- Covers a toothed belt on top of a drill mast, so that fingers, twigs and most of the rain stay out.
- Datum: the feed screw's axis (x = 0) and the underside of the plate that carries the drive.
- Plate: x −46 to 188, y ±40, 12 mm thick. Each end has an M4 thread at y 0, 6 mm up.
- The belt runs round a large pulley at x 0, 33 mm in radius with the belt on, and a small one at x 147, 18 mm in radius. The highest turning part ends at 49 mm.
- It comes off for belt tensioning, with the mast standing.
- 10 a year.

A box open at the bottom drops over the plate and needs no seat of its own. One blank of 2 mm 5052 with four folded sides makes it, without welding.

The ends touch the plate's ends, and the long sides have 0.3 mm of play, so the cover finds its place by itself. The sides reach down over the plate's full thickness, and rain drips off below the joint. One M4 screw at each end holds it, and both can be reached from outside.

It is 64 mm high, which leaves 13 mm over the highest turning part. Beside the large pulley there are 7 mm to the belt.

The four upright corners stay open by about 3.5 mm, since the folds need room. A finger doesn't fit, but some spray gets in. I accept that to save welding the corners.

The part in FreeCAD (millimetres):

```python
"""Belt cover."""

import math
import FreeCAD as App
import Part
from FreeCAD import Vector

CLEAR = {3: 3.4, 4: 4.5, 5: 5.5, 6: 6.6, 8: 9, 10: 11, 12: 13}
COVER_T = 2
PAD_T = 12
BEND_R = {2: 2, 3: 4, 4: 5, 5: 5}
BELT_PLATE_X, BELT_PLATE_Y, BELT_COVER_H = (-46, 188), 40, 64


def flange(a, b, out, down, depth, t):
    """A square flange. Its bend starts on the outside face at a to b, runs on toward out and turns toward down."""
    reach = BEND_R[t] + t
    centre = a + down * reach
    middle = (out - down) * math.sqrt(0.5)
    outer, inner = centre + out * reach, centre + out * BEND_R[t]
    tip = down * (depth - reach)
    profile = Part.Wire([
        Part.Arc(a, centre + middle * reach, outer).toShape(),
        Part.LineSegment(outer, outer + tip).toShape(),
        Part.LineSegment(outer + tip, inner + tip).toShape(),
        Part.LineSegment(inner + tip, inner).toShape(),
        Part.Arc(inner, centre + middle * BEND_R[t], a + down * t).toShape(),
        Part.LineSegment(a + down * t, a).toShape(),
    ])
    return Part.Face(profile).extrude(b - a)


def hole(point, way, d, depth):
    """A hole that opens toward way."""
    return Part.makeCylinder(d / 2, depth, point, way * -1)


X, Y, Z = Vector(1, 0, 0), Vector(0, 1, 0), Vector(0, 0, 1)


def make_belt_cover():
    x0, x1, y, top = BELT_PLATE_X[0] + BEND_R[COVER_T], BELT_PLATE_X[1] - BEND_R[COVER_T], BELT_PLATE_Y - BEND_R[COVER_T] + 0.3, BELT_COVER_H
    plate = Part.makeBox(x1 - x0, 2 * y, COVER_T, Vector(x0, -y, top - COVER_T))
    flanges, holes = [], []
    for side in (-1, 1):
        flanges.append(flange(Vector(x0 + 0.5, side * y, top), Vector(x1 - 0.5, side * y, top), Y * side, Z * -1, top, COVER_T))
    for x, end, way in ((x0, BELT_PLATE_X[0], X * -1), (x1, BELT_PLATE_X[1], X)):
        flanges.append(flange(Vector(x, 0.5 - y, top), Vector(x, y - 0.5, top), way, Z * -1, top, COVER_T))
        holes.append(hole(Vector(end + way.x * COVER_T, 0, PAD_T / 2), way, CLEAR[4], COVER_T))
    return plate.multiFuse(flanges).removeSplitter().cut(holes)


result = make_belt_cover()
Part.show(result)
```
